A small camera looks out of the front of a robot's sheet-metal column, through a slot that runs up to the table. This part fills the slot and holds the camera; 300 a year.

Datum: lens axis on the sheet's inner face; x sideways, y up, z into the column, in mm.
- Sheet: 3 thick. The slot is 32 wide, with a half-round lower end about the lens, and is open upward; the column ends at y 102.
- Way in: from above, through a notch 53 wide and 9.5 deep (z) in an end plate whose underside is at y 80.
- Camera: plate 48 x 20, two 2.9 tapping screws 38 apart. Its lens barrel is 13.2 in diameter and reaches 10 ahead of the plate; it should end just behind the front.
- Fixing: elastic glue on the sheet's inner face, beside the slot.
- Dark, and smooth enough to pass as a trim part.

Three thicknesses in one small part, 300 times a year: too few for a mould and too fiddly to mill, so it is sintered in PA12, tumbled smooth and then dyed. Dye alone would leave the grain of the sintered powder, which is too rough for trim.

The front plug is 31.4 wide, 0.3 mm clear of the slot on each side, and stops 0.5 mm short of the column's face so that its edge can't catch. Behind it a flange 50 wide and 2 thick overlaps the slot's edges and ends under the end plate at y 80. The plug runs on to y 101 and closes the slot to the top.

A block 20 high and 8 deep carries the camera. That depth still passes the 9.5 mm notch, puts the lens tip 0.5 mm behind the bezel's front, and gives the tapping screws enough plastic round their 2.3 mm pilot holes. The lens hole is 14 mm.

The part in CadQuery (millimetres):

```python
"""Camera bezel."""

import cadquery as cq

TUBE = 30
COLUMN_T = 3
HEAD_Z = 943
SLOT_W = 32
LENS_Z = 863
LENS_D = 14
BEZEL_W, BEZEL_T, BEZEL_SCREW_Y = 50, 8, 19
TABLE_TOP = 1000
TABLE_WALL = 4
RAIL_Z = TABLE_TOP - TABLE_WALL - TUBE

top = RAIL_Z - 2 - LENS_Z
r = SLOT_W / 2 - 0.3
tongue = (
    cq.Workplane("XY")
    .moveTo(-r, top)
    .lineTo(-r, 0)
    .threePointArc((0, -r), (r, 0))
    .lineTo(r, top)
    .close()
    .extrude(0.5 - COLUMN_T)
)

# inside the column
height = HEAD_Z - LENS_Z + 22
plate = (
    cq.Workplane("XY")
    .center(0, height / 2 - 22)
    .rect(BEZEL_W, height)
    .extrude(2)
    .edges("|Z")
    .fillet(4)
)

pad = cq.Workplane("XY").rect(BEZEL_W, 20).extrude(BEZEL_T).edges("|Z").fillet(4)

bezel = (
    tongue.union(plate)
    .union(pad)
    .faces(">Z")
    .workplane(origin=(0, 0, 0))
    .tag("front")
    .hole(LENS_D)
    .workplaneFromTagged("front")
    .rarray(2 * BEZEL_SCREW_Y, 1, 2, 1)
    .hole(2.3)
)

result = bezel
```
